Two parallel legs of a floor-standing welding machine need tying together near their rear ends. The legs are 50 mm square steel tubes with 4 mm walls; their facing sides are 376 mm apart and reach from 12.7 to 62.7 mm above the floor. On an uneven floor one leg can hang free and load its end of the tie with 1.5 kN up or down. The frame is welded and then painted, and works among grinding dust. We build 200 machines a year with one tie each.

I use the same 50 × 4 mm S235 tube as the legs, so the shop saws one stock size and the faces line up for welding. The length is 376 mm, cut square at both ends to butt against the legs.

The load case is a cantilever: 1.5 kN × 376 mm = 564 Nm. The section modulus is about 10,000 mm³, so the stress is about 56 MPa, well inside what S235 and its welds will take. A closed section also resists the twist that an uneven floor puts into the frame, which a flat bar or an angle would do poorly.

Once both ends are welded to the legs the tube is shut. A 4 mm hole in its lower wall lets the hot air out during welding, and facing down it collects no dust.

The model, in build123d:

```python
"""Cross tube, lying along x from leg to leg. z is up, and z = 0 is the tube's middle, 37.7 above the floor."""

from build123d import *

FRAME_Y = 238
LEG, LEG_WALL, LEG_R = 50, 4, 5
VENT_D = 4
LOW = (Align.CENTER, Align.CENTER, Align.MIN)


def boss(d, z0, z1, mode=Mode.ADD):
    with Locations((0, 0, min(z0, z1))):
        Cylinder(d / 2, abs(z1 - z0), align=LOW, mode=mode)


def bore(d, z0, z1):
    boss(d, z0, z1, Mode.SUBTRACT)


def tube_section(size, wall, r=LEG_R):
    with BuildSketch(Plane.YZ) as sketch:
        RectangleRounded(size, size, r)
        RectangleRounded(size - 2 * wall, size - 2 * wall, r - wall, mode=Mode.SUBTRACT)
    return sketch.sketch


with BuildPart() as part:
    extrude(tube_section(LEG, LEG_WALL), FRAME_Y - LEG, both=True)
    bore(VENT_D, 0, -LEG / 2)  # vent

result = part.part
```
